An electronics box on an outdoor robot has to reach IP64 between −15 and 45 °C, and this seal closes the joint between its top edge and its lid. The edge is the bare end of 1.9 mm sheet, 400 × 236 mm over the outside, and the lid's screws hold its flat underside 4 mm above that edge; the flat area inside the lid's bends is 404.8 × 240.8 mm. The lid comes off for service and must seal again afterwards; 60 boxes a year.

With a fixed gap of 4 mm and a thin edge to seal on, the gasket must be soft enough for the edge to sink in. I choose closed-cell foam, which doesn't soak up water, 6 mm thick. It is squeezed by a third, which also takes up some unevenness of the sheet.

The ring fills the lid's flat area, 404.8 × 240.8 mm, so the bends centre it when it is bonded in. It is 7 mm wide. The 1.9 mm edge then runs near its middle, with at least 2.4 mm of foam on either side for a lid that sits slightly off.

It is laser cut in one piece, so there is no joint at the corners to leak, and 60 a year need no cutting die. Being bonded to the lid, it comes away with it and lands in the same place again.

The part in CadQuery (millimetres):

```python
"""Lid gasket. The edge of the box's wall sinks into its middle."""

import cadquery as cq

THIN = 1.52
SHEET = 1.9
RACK_T = 2.28
BEAM_T = 2.66
BEND_R = {THIN: 1.6, SHEET: 2, RACK_T: 2.4, BEAM_T: 4}
BOX = (400, 236, 125)
GASKET_FREE = 6
GASKET_W = 7
LID_GAP = 4
LID_SIZE = [size + 2 * (THIN + LID_GAP) for size in BOX[:2]]

length, width = (size - 2 * (BEND_R[THIN] + THIN) for size in LID_SIZE)
opening = (
    cq.Workplane("XY")
    .rect(length - 2 * GASKET_W, width - 2 * GASKET_W)
    .extrude(GASKET_FREE)
    .edges("|Z")
    .fillet(2)
)
result = (
    cq.Workplane("XY")
    .rect(length, width)
    .extrude(GASKET_FREE)
    .edges("|Z")
    .fillet(1)
    .cut(opening)
)
```
